This part closes the top and the outboard side of a field robot's axle box, and the suspension stands on it. The datum is the axle's centre: x outboard, y along the axle, z up.

Two end plates, with M3 threads at y = ±87, reach up to z = 84 and out to x = 42, and the corner between these two edges is rounded to 3.5 mm. Their top threads lie at x = -38 and 30, their outboard ones at z = -10 and 66. The box's inboard wall, with its outer face at x = -55, also ends at z = 84. Its outboard lip has its outer face at x = 42 and ends at z = -4.

Two push rods are screwed down with M3 at x = -44, y = ±40. At the suspension's stop each pushes almost level with an estimated 460 N, 11 mm above the part. A circuit board hangs underneath on M3 posts at x = -2 and 34, y = ±75. Soil and splashes come from outboard. We need four a year, and the part must lift off for service.

The push rods set the thickness. Each one's 460 N acts 11 mm above the sheet and tips its foot with 5.1 N m. I use 3 mm aluminium 5052; at 2 mm the bending stress would be 2.25 times as high. The rods' holes take M3 clinch nuts, so their screws can be undone from above with the lid closed.

One laser-cut sheet is folded once, with a 3 mm inside radius. The top covers the full 184 mm length. The skirt is 103 mm deep and forms the box's outboard wall. It ends at z = -16, which laps 12 mm over the lip from outside, so soil runs past the joint instead of into it.

Four screws hold the top to the end plates and four hold the skirt, so the rods' level push passes into the plates in two planes. The board's four plain holes let it come away with the lid.

The part in CadQuery (millimetres):

```python
"""Axle lid. Drawn upside down: z = 0 is the top's outer face, 87 above the axle's centre, and z runs downward. It carries the push rods' feet, and its skirt is the module's outer wall."""

import cadquery as cq

BOTH = (-1, 1)
CLEAR = {2: 2.4, 3: 3.4, 4: 4.5, 5: 5.5, 6: 6.6}  # ISO 273 medium
SHEET = 3
PLATE = 6
CLINCH = {3: 4.2, 4: 5.4}
BOX_IN = -55
BOX_OUT = 45
BOX_TOP = 84
BOX_HALF = 92
END_Y = 90
WALL_SCREW_Z, LID_SCREW_X = (-17, -3, 66), (-38, 30)
SKIRT_END = -16
SKIRT_SCREW_Z = (-10, WALL_SCREW_Z[2])
AXLE_BOARD_X = 16
AXLE_BOARD_HOLES = [(a * 75, b * 18) for a in BOTH for b in BOTH]
LINK_FOOT = (-44, 40)

EDGE_Y = END_Y - PLATE / 2
LID_SCREWS = [(x, side * EDGE_Y) for x in LID_SCREW_X for side in BOTH]
LINK_FEET = [(LINK_FOOT[0], side * LINK_FOOT[1]) for side in BOTH]
LID_POSTS = [(AXLE_BOARD_X + b, a) for a, b in AXLE_BOARD_HOLES]

fold, top = BOX_OUT - 2 * SHEET, BOX_TOP + SHEET

# The folded sheet, seen from the side
lid = (
    cq.Workplane("XZ")
    .moveTo(BOX_IN, 0)
    .lineTo(fold, 0)
    .tangentArcPoint((BOX_OUT, 2 * SHEET), relative=False)
    .lineTo(BOX_OUT, top - SKIRT_END)
    .lineTo(BOX_OUT - SHEET, top - SKIRT_END)
    .lineTo(BOX_OUT - SHEET, 2 * SHEET)
    .tangentArcPoint((fold, SHEET), relative=False)
    .lineTo(BOX_IN, SHEET)
    .close()
    .extrude(BOX_HALF, both=True)
)

# Holes in the top
lid = lid.cut(
    cq.Workplane("XY").pushPoints(LID_SCREWS + LID_POSTS).circle(CLEAR[3] / 2).extrude(SHEET)
)
lid = lid.cut(cq.Workplane("XY").pushPoints(LINK_FEET).circle(CLINCH[3] / 2).extrude(SHEET))

# Screw holes in the skirt
lid = lid.cut(
    cq.Workplane("YZ", origin=(BOX_OUT, 0, 0))
    .pushPoints([(side * EDGE_Y, top - z) for side in BOTH for z in SKIRT_SCREW_Z])
    .circle(CLEAR[3] / 2)
    .extrude(-SHEET)
)

result = lid
```
